Eighteen power devices in an inverter give off 340 W. This part takes it to 45 °C air, driven up along y by two 80 mm fans, and stays at or below 83 °C. It also closes the sealed housing from behind: IP65, 15 years. 60,000 a year.

Millimetres from the centre of its mounting face, y up:

- Housing opening: x ±131, y -29 to 61, and x -131 to -41 down to y=-71.5.
- M4 screws from inside: (±124.8/±31.2,71), (±136,-37), (±124.8/±41.6,-77).
- Silicone gasket: loop 285×167, corners 10, section 2.5 wide and 3 high; the faces meet metal to metal.
- Device clips: M4 at (±16/±48/±80/±112,16) and (-86,-55). Device frame: M4 at (±62.4,16).
- Thermistor, 4 in diameter, 5 deep at (32,16).

Screws enter by 5.2 at most. Devices need a flat face. Room: 304 wide, y -109 to 91, 86 deep.

With 38 K between sink and air, still air at 5 W/m²K would need 340 / (5 × 38) = 1.8 m² of fins. The fans let me do with less: 29 fins × 2 × 69.5 × 178 mm = 0.72 m², which needs 12.4 W/m²K.

I extrude it in 6063. A die casting would need thicker fins, in an alloy that conducts about half as well. The fins run along the air's way at 10.4 pitch and taper from 3.1 to 2.7, with over 7 mm of air between them above the root blends.

The base is 296 × 178 and 9.5 thick. Its 21 M4 threads are 6.3 deep. Their drill points end 8.4 down, so 1.1 mm of metal stays closed toward the air and no screw breaks the seal.

The face is skimmed flat for the devices and grooved 2.3 deep for the gasket, which is squeezed by 0.7 / 3 = 23 %. The alloy stands outside air without a coating.

The model, in FreeCAD:

```python
"""Heat sink."""

import math

import FreeCAD as App
import Part
from FreeCAD import Vector

PITCH = {3: 0.5, 4: 0.7, 5: 0.8}
SINK_TAP = (4, 6.3)
SINK_WIDE, SINK_LONG, SINK_Y, SINK_BASE = 296, 178, -11, 9.5
FIN_COUNT, FIN_PITCH, FIN_HIGH, FIN_ROOT, FIN_TIP, FIN_BLEND = 29, 10.4, 69.5, 3.1, 2.7, 3
SINK_SEAL = (285, 167, 10)
FLAT_GROOVE = 4
FLAT_GROOVE_DEEP = 2.3
SINK_SCREWS = [(s * x, y) for x, y in ((12 * FIN_PITCH, 60), (3 * FIN_PITCH, 60), (136, -48), (12 * FIN_PITCH, -88), (4 * FIN_PITCH, -88)) for s in (-1, 1)]
STAGE_Y, STAGE_PITCH, STAGE_COUNT, STAGE_WINDOW = 5, 32, 8, (262, 90)
STAGE_X = [(k - (STAGE_COUNT - 1) / 2) * STAGE_PITCH for k in range(STAGE_COUNT)]
REVERSE_AT = ((STAGE_WINDOW[1] - STAGE_WINDOW[0]) / 2, -66)
CLIP_SEATS = [*[(x, STAGE_Y) for x in STAGE_X], REVERSE_AT]
FRAME_SCREWS = [(s * 6 * FIN_PITCH, STAGE_Y) for s in (-1, 1)]
PHASE_X = [(a + b) / 2 for a, b in zip(STAGE_X[::2], STAGE_X[1::2])][1:]  # each stage takes two clips
PROBE_AT = (PHASE_X[1], STAGE_Y)
PROBE_HOLE = (4.5, 5)


def rounded(corners):
    """A face through corners, each given as a point and its radius."""
    turns = []
    for i, (point, radius) in enumerate(corners):
        back = (corners[i - 1][0] - point).normalize()
        ahead = (corners[(i + 1) % len(corners)][0] - point).normalize()
        half = back.getAngle(ahead) / 2
        reach = radius / math.tan(half)
        middle = point + (back + ahead).normalize() * (radius / math.sin(half) - radius)
        turns.append((point + back * reach, middle, point + ahead * reach, radius))
    edges = []
    for i, (start, middle, end, radius) in enumerate(turns):
        edges.append(Part.LineSegment(turns[i - 1][2], start).toShape())
        if radius:
            edges.append(Part.Arc(start, middle, end).toShape())
    return Part.Face(Part.Wire(edges))


def band(line, groove, deep):
    """A closed band along a rounded rectangle, down from z = 0."""
    wide, high, corner = line

    def block(grow):
        x, y = wide / 2 + grow, high / 2 + grow
        points = [Vector(-x, -y, -deep), Vector(x, -y, -deep), Vector(x, y, -deep), Vector(-x, y, -deep)]
        return rounded([(point, corner + grow) for point in points]).extrude(Vector(0, 0, deep))

    return block(groove / 2).cut(block(-groove / 2))


def tap_drill(size, deep):
    """The drill for a blind thread, and how deep its full diameter goes."""
    return round(size - PITCH[size], 1), deep + 1.6 * PITCH[size]


def tapped(size, deep):
    """A blind tapped hole down from z = 0: the thread, the run-out and the drill's point."""
    drill, drilled = tap_drill(size, deep)
    core = drill / 2
    thread = Part.makeCylinder(size / 2, deep, Vector(0, 0, -deep))
    run_out = Part.makeCylinder(core, drilled - deep, Vector(0, 0, -drilled))
    point = Part.makeCone(0, core, 0.6 * core, Vector(0, 0, -drilled - 0.6 * core))
    return thread.multiFuse([run_out, point]).removeSplitter()


def sink_section():
    y = -SINK_LONG / 2
    corners = [
        (Vector(-SINK_WIDE / 2, y, 0), 0),
        (Vector(SINK_WIDE / 2, y, 0), 0),
        (Vector(SINK_WIDE / 2, y, -SINK_BASE), 0),
    ]
    for k in reversed(range(FIN_COUNT)):
        x = (k - (FIN_COUNT - 1) / 2) * FIN_PITCH
        corners += [
            (Vector(x + FIN_ROOT / 2, y, -SINK_BASE), 0.8 if k == FIN_COUNT - 1 else FIN_BLEND),
            (Vector(x + FIN_TIP / 2, y, -SINK_BASE - FIN_HIGH), 0.8),
            (Vector(x - FIN_TIP / 2, y, -SINK_BASE - FIN_HIGH), 0.8),
            (Vector(x - FIN_ROOT / 2, y, -SINK_BASE), 0.8 if k == 0 else FIN_BLEND),
        ]
    corners.append((Vector(-SINK_WIDE / 2, y, -SINK_BASE), 0))
    return rounded(corners)


SINK_THREADS = [(x, y - SINK_Y) for x, y in SINK_SCREWS + FRAME_SCREWS + CLIP_SEATS]

sink = sink_section().extrude(Vector(0, SINK_LONG, 0))
sink = sink.cut(band(SINK_SEAL, FLAT_GROOVE, FLAT_GROOVE_DEEP))
thread = tapped(*SINK_TAP)
holes = [thread.translated(Vector(x, y, 0)) for x, y in SINK_THREADS]
holes.append(Part.makeCylinder(PROBE_HOLE[0] / 2, PROBE_HOLE[1], Vector(PROBE_AT[0], PROBE_AT[1] - SINK_Y, -PROBE_HOLE[1])))
sink = sink.cut(holes)

result = sink
Part.show(result)
```
